Four fingertips a year are needed for a cord-driven robot hand, each swinging 80° toward the palm on a 3 mm pin, 16 mm long, through the finger's previous segment. That segment ends in an 8 mm wide tongue, rounded 3.6 mm about the pin and bored 3.1 mm so that it turns freely, with a heel on the back of the finger that reaches 5 mm ahead of the pin and must stop the tip when straight; behind the pin there is room for a radius of 8.1 mm. Two 0.7 mm cords, one closing and one opening, arrive 4.8 mm to either side of the pin, pull with up to 83 N and end in this part, which should look like an adult's fingertip, no more than 30 mm beyond the pin and 20 mm wide.

The tip must grip its pin, since the tongue turns on it. It therefore ends in a fork, with a hole reamed to 2.92 mm for a tight fit. The slot is 8.6 mm wide, 0.3 mm clear on each side of the tongue, and its floor lies 5.1 mm ahead of the pin, where it meets the heel at straight.

Sintered PA12 gives the tapered form and the thin ducts without tools. The tip is 27 mm long from the pin and narrows toward a rounded end. Behind the pin it is rounded to 7.7 mm, so it clears the previous segment by 0.4 mm.

Two 2 mm ducts lead the cords to a 3.5 mm cross hole, 12 mm ahead of the pin, where they are knotted. The fork's cheeks are about 4 mm thick, and the pin reaches (16 - 8.6) / 2 = 3.7 mm into each, so it presses on them with 83 / (2 × 3 × 3.7) = 3.7 MPa.

CAD program (CadQuery, mm):

```python
"""Long tip."""

import cadquery as cq

STIFF = 0.08  # a plain pin is this tight in reamed nylon
DIGITS = {"Long": (17.5, 17, (36, 24, 27)), "Ring": (16.5, 16.5, (31, 22, 24)), "Little": (15.5, 16, (26, 20, 21)), "Thumb": (19, 18, (27, 39)),
          "Dummy": (18, 17, (38, 24, 21)), "Dummy thumb": (18, 18, (28, 36))}  # width, thickness, lengths
TAPER = 0.8
TONGUE_W, TONGUE_R, FINGER_PIN, CORD_Y, CORD_HOLE = 8, 3.6, 3, 4.8, 2
KNOT_X = 12


def finger_loft(stations):
    """Rounded sections (x, thickness, width) joined along x."""
    sections = []
    for x, thick, wide in stations:
        outline = cq.Workplane("YZ", origin=(x, 0, 0)).rect(thick, wide).val()
        sections.append(outline.fillet2D(0.4 * min(thick, wide), outline.Vertices()))
    return cq.Workplane(obj=cq.Solid.makeLoft(sections))


size = "Long"
k = 2

wide, thick, lengths = DIGITS[size]
long, thick = lengths[k], thick - k * TAPER

part = finger_loft([(-thick / 2 - 1, thick - 0.6, wide - 0.6), (long / 2, thick - 1.2, wide - 1.6), (long, thick - 4.5, wide - 5.5)])
part = part.faces(">X").edges().fillet(0.24 * thick)

# round the knuckle end about its pin
around = (
    cq.Workplane("XY", origin=(0, 0, -wide))
    .moveTo(-thick / 2, 0)
    .rect(thick, 2 * thick)
    .extrude(2 * wide)
    .cut(cq.Workplane("XY", origin=(0, 0, -wide)).circle(thick / 2).extrude(2 * wide))
)
part = part.cut(around)

# the fork's slot
slot_end = TONGUE_R + 1.5
slot = cq.Workplane("XY").box(thick + slot_end, 2 * thick, TONGUE_W + 0.6).translate(((slot_end - thick) / 2, 0, 0))
part = part.cut(slot)

cord_holes = cq.Workplane("YZ").pushPoints([(-CORD_Y, 0), (CORD_Y, 0)]).circle(CORD_HOLE / 2).extrude(KNOT_X)
part = part.cut(cord_holes)

knot_hole = cq.Workplane("XZ").moveTo(KNOT_X, 0).circle(3.5 / 2).extrude(thick, both=True)
part = part.cut(knot_hole)  # the cords are knotted here

pin_hole = cq.Workplane("XY").circle((FINGER_PIN - STIFF) / 2).extrude(wide, both=True)
part = part.cut(pin_hole)

result = part
```
